Between a robot's waist drive and its two hip drives sits one part, 300 a year. Datum: the middle of the hip axis, x forward, z up. The waist output faces down at z = 80, with a 24 mm pilot, six M4 threads and three 6 mm dowels on a 38 mm circle; it gives 65 N m. Fixed lugs between 80.6 and 87 mm diameter reach down to z = 77.5, placed to stop a 9 mm wide nose 61° either side of straight back. The hip drives, 98 mm barrels, lie end to end on the hip axis, held by cheeks whose inner faces are 51.5 mm each side. The cheeks have M5 screws at x/z ±45/39 and ±24/56 and 6 mm dowels at ±35/48, and pass 95 N m each. Covers in front and behind use M3 screws at z = 28, 33 mm each side. Two 4.5 mm leg cables must pass both in front and behind.

The part must straddle two barrels and hang from a small flange above them, so it becomes a saddle on four legs, milled from 7075-T6. It is cut from all six sides, which a five-axis mill reaches in two set-ups.

A 100 mm arch clears the barrels by 1 mm. Openings 54 mm wide in front and behind separate the legs and let the cables through; their clips screw to the walls left inside.

Above, a 58 mm neck rises to the waist output. It is bored to 49 mm from below, leaving a 7 mm plate under the waist screws and room to drive them.

The stop nose grows from the neck, rounded 4.5 mm at its root. At 42 mm radius, 65 N m presses on it with 1.55 kN. Where the rear opening leaves it 7 mm high, that bends it to 1,550 x 10 / (7 x 9² / 6) = 164 MPa. Landing on a lug puts the load on suddenly, which doubles this to at least 328 MPa and calls for the strong alloy: 7075-T6 yields near 500 MPa, 6061-T6 near 275.

At each cheek, the dowels 70 mm apart take 95 N m as 1.4 kN each, and the M5 screws only clamp.

CAD program (FreeCAD, mm):

```python
"""Pelvis core. A saddle on four legs over both hip modules; the cables pass between its legs."""

import math
import FreeCAD as App
import Part
from FreeCAD import Vector

X, Y, Z = Vector(1, 0, 0), Vector(0, 1, 0), Vector(0, 0, 1)
WAIST_Z = 80
LEAD_IN = 0.4
PILOT_PLAY = 0.04
PRESS = 0.02
REAMING, DRILL_POINT = 0.2, 0.3  # the reamer's stock; the length of a drill's point over its diameter
PITCH = {3: 0.5, 5: 0.8}
CLEARANCE = {4: 4.5}
BUTTON_HEAD_D = {4: 7.6}
LARGE_D = 98
OUT_PCD, OUT_M, OUT_GRIP = 38, 4, 4.6
BOSS_D = 24
DOWEL_D = 6
PELVIS_Y, PELVIS_CHEEK_T, PELVIS_TOP = 51.5, 6, 64
HIP_CHEEK_T = 7
THIGH_D = 87
NECK_D = 58
NOSE_W = 9
NOSE_ROOT_R = 4.5
CLIP_T = 0.8


def polar(r, angle, z=0):
    return Vector(r * math.cos(math.radians(angle)), r * math.sin(math.radians(angle)), z)


def both(*corners):
    """Corners of one half of an outline, and their mirror images."""
    return [*corners, *[(-c[0], *c[1:]) for c in reversed(corners)]]


def rounded_wire(corners, y):
    """A closed outline through corners (x, z, radius)."""
    points, turns = [Vector(c[0], y, c[1]) for c in corners], []
    for k, p in enumerate(points):
        back = (points[k - 1] - p).normalize()
        on = (points[(k + 1) % len(points)] - p).normalize()
        half, r = back.getAngle(on) / 2, corners[k][2]
        middle = (back + on).normalize()
        turns.append((p + back * (r / math.tan(half)), p + middle * (r / math.sin(half) - r), p + on * (r / math.tan(half))))
    edges = []
    for turn, following in zip(turns, turns[1:] + turns[:1]):
        edges.append(Part.Arc(*turn).toShape())
        edges.append(Part.LineSegment(turn[-1], following[0]).toShape())
    return Part.Wire(edges)


def neck_nose(start, end):
    """A round neck with a nose toward -x, its roots rounded."""
    r, side = NECK_D / 2, NOSE_W / 2
    reach = r + NOSE_ROOT_R
    centre = Vector(-math.sqrt(reach**2 - (side + NOSE_ROOT_R)**2), side + NOSE_ROOT_R, 0)
    on_neck = centre * (r / reach)
    on_nose = Vector(centre.x, side, 0)
    middle = centre + ((on_neck - centre) + (on_nose - centre)).normalize() * NOSE_ROOT_R
    tip = Vector(-math.sqrt((THIGH_D / 2)**2 - side**2), side, 0)

    def low(p):
        return Vector(p.x, -p.y, 0)

    wire = Part.Wire([
        Part.Arc(on_neck, Vector(r, 0, 0), low(on_neck)).toShape(),
        Part.Arc(low(on_neck), low(middle), low(on_nose)).toShape(),
        Part.LineSegment(low(on_nose), low(tip)).toShape(),
        Part.Arc(low(tip), Vector(-THIGH_D / 2, 0, 0), tip).toShape(),
        Part.LineSegment(tip, on_nose).toShape(),
        Part.Arc(on_nose, middle, on_neck).toShape(),
    ])
    return Part.Face(wire).extrude(Vector(0, 0, end - start)).translated(Vector(0, 0, start))


def window(width, height, radius, x, end):
    box = Part.makeBox(width, height, end, Vector(x - width / 2, -height / 2, 0))
    return box.makeFillet(radius, [e for e in box.Edges if e.BoundBox.ZLength > 1])


def tap(d, length, grip, at, way):
    """A blind tapped hole from a face that looks along way, with the tap drill's run-out."""
    pitch = PITCH[d]
    depth = length + 2 * pitch - grip
    return [Part.makeCylinder(d / 2, depth, at, way * -1),
            Part.makeCylinder((d - pitch) / 2, depth + 2 * pitch, at, way * -1)]


def dowel_hole(d, length, at, way):
    """A blind reamed hole that the dowel is pressed into."""
    drilled, depth = d - REAMING, length / 2 + 0.5
    return [Part.makeCylinder((d - PRESS) / 2, depth, at, way * -1),
            Part.makeCylinder(drilled / 2, depth + 0.6, at, way * -1),
            Part.makeCone(drilled / 2, 0, DRILL_POINT * drilled, at - way * (depth + 0.6), way * -1)]


# saddle
saddle = Part.Face(rounded_wire(both((56, 20, 2), (56, 44, 10), (34, PELVIS_TOP, 6)), -PELVIS_Y)).extrude(Y * (2 * PELVIS_Y))
saddle = saddle.cut(Part.makeCylinder((LARGE_D + 2) / 2, 2 * PELVIS_Y, Vector(0, -PELVIS_Y, 0), Y))
part = saddle.fuse(neck_nose(PELVIS_TOP, WAIST_Z)).removeSplitter()

# room between the legs and under the waist
seat_z = WAIST_Z - HIP_CHEEK_T
part = part.cut([window(40, 54, 7, x, seat_z) for x in (52, -52)] + [Part.makeCylinder(49 / 2, seat_z)])

# waist coupling: pilot bore, dowel holes and screw circle
holes = [
    Part.makeCylinder(BOSS_D / 2, HIP_CHEEK_T, Vector(0, 0, seat_z)),
    Part.makeCone(BOSS_D / 2, BOSS_D / 2 + LEAD_IN, LEAD_IN, Vector(0, 0, WAIST_Z - LEAD_IN)),
]
for angle in (30, 150, 270):
    holes.append(Part.makeCylinder((DOWEL_D + PILOT_PLAY) / 2, HIP_CHEEK_T, polar(OUT_PCD / 2, angle, seat_z)))
for angle in range(0, 360, 60):
    at = polar(OUT_PCD / 2, angle, seat_z)
    holes.append(Part.makeCylinder(CLEARANCE[OUT_M] / 2, HIP_CHEEK_T, at))
    holes.append(Part.makeCylinder((BUTTON_HEAD_D[OUT_M] + 0.5) / 2, HIP_CHEEK_T - OUT_GRIP, at))
part = part.cut(holes)

# cable clips, cheeks and covers
holes = []
for side in (1, -1):
    for y in (5, -5):
        holes += tap(3, 6, 2 * CLIP_T, Vector(side * 32, y, 52), X * side)
    for x, z in both((45, 39), (24, 56)):
        holes += tap(5, 16, PELVIS_CHEEK_T, Vector(x, side * PELVIS_Y, z), Y * side)
    for x, z in both((35, 48)):
        holes += dowel_hole(DOWEL_D, 10, Vector(x, side * PELVIS_Y, z), Y * side)
    for y in (-33, 33):
        holes += tap(3, 8, 2.5, Vector(side * 56, y, 28), X * side)
part = part.cut(holes)

result = part.removeSplitter()
Part.show(result)
```
